Two hinges join the lid of a laboratory heater to its plastic deck. This is the fixed half; 3,000 are needed a year. Take the middle of the hinge pin as datum, with x forward and y along the pin.

- The pin is 4 mm across and 32 mm long. It must stay fixed in this half while the lid's half turns on it.
- The lid's half has a knuckle 16 mm wide and 8.3 mm across, in the middle of the pin.
- The deck's seat lies 4 mm below the pin's axis. It is two pads 8.5 mm wide, at y = ±12.5 mm; between them the deck lies 0.5 mm lower, which clears the lid's knuckle by 0.35 mm.
- M3 screws come up through the deck at x = 7.5 mm, y = ±12.5 mm, and stand 2.5 mm above the seat. A screwdriver reaches them only from inside the case.
- The lid pulls the pin upward with up to 44 N.
- Ethanol and damp are daily matters.

With the moving knuckle in the middle, this half grips the pin on both sides of it. I curl both grips from one strip of 2 mm stainless steel, 34 mm wide. A slot of 16.8 mm clears the lid's knuckle by 0.4 mm a side and leaves two arms of 8.6 mm, joined by a 4 mm bridge at the front.

Each arm is curled through 285° to an inside radius of 2 mm, the pin's own. That is also one thickness of the sheet, which bends without trouble. Pinching the curls shut then fixes the pin. The sheet's underside comes out 4 mm below the axis, flat on the seat.

The holes are tapped M3 in the leaf itself, so no nut has to be held above the deck. The screws fill all 2 mm of thread. With 22 N an arm on a lever of 7.5 mm, the section at the hole sees 44 MPa. Blanks are laser cut.

The part in OpenSCAD (millimetres):

```openscad
// Deck leaf.

$fn = 96;

LEAF = 2;
PIN_D = 4;
// width, screws at, knuckle's inside radius, length
DECK_LEAF = [34, [7.5, 12.5], PIN_D / 2, 17.5];
LID_LEAF = [16, [10, 4.5], PIN_D / 2 + 0.15, 14];
CURL = 285;
KNUCKLE_GAP = [27, LID_LEAF[0] + 0.8];
CORNER_R = 1.5;
STEPS = 95;  // facets along the curl
eps = 0.01;

function curl_point(r, i) =
    let (a = -90 - CURL * i / STEPS) [r * cos(a), r * sin(a)];

// Side view: the curl around the pin and the strip that leaves from under it.
module leaf_profile(length, t, r) {
    polygon(concat(
        [for (i = [0 : STEPS]) curl_point(r + t, i)],
        [for (i = [STEPS : -1 : 0]) curl_point(r, i)],
        [[length, -r], [length, -r - t]]
    ));
}

// Top view, with the corners at the free end rounded.
module leaf_outline(width, length, t, r) {
    back = -r - t - 1;
    hull() {
        translate([back, -width / 2])
            square([length - CORNER_R - back, width]);
        for (y = [-1, 1])
            translate([length - CORNER_R, y * (width / 2 - CORNER_R)])
                circle(CORNER_R);
    }
}

// A strip that runs along x from under its pin, which lies along y.
module curled_leaf(width, length, t, r) {
    intersection() {
        rotate([90, 0, 0])
            linear_extrude(width + 2, center = true)
                leaf_profile(length + 1, t, r);
        linear_extrude(2 * (r + t + 1), center = true)
            leaf_outline(width, length, t, r);
    }
}

module hinge_leaf(width, screws, r, length, hole) {
    difference() {
        curled_leaf(width, length, LEAF, r);
        for (y = [-1, 1])
            translate([screws[0], y * screws[1], -r - LEAF - eps])
                cylinder(d = hole, h = LEAF + 2 * eps);
    }
}

difference() {
    hinge_leaf(DECK_LEAF[0], DECK_LEAF[1], DECK_LEAF[2], DECK_LEAF[3], 3);  // tapped M3
    cube([KNUCKLE_GAP[0], KNUCKLE_GAP[1], 10], center = true);
}
```
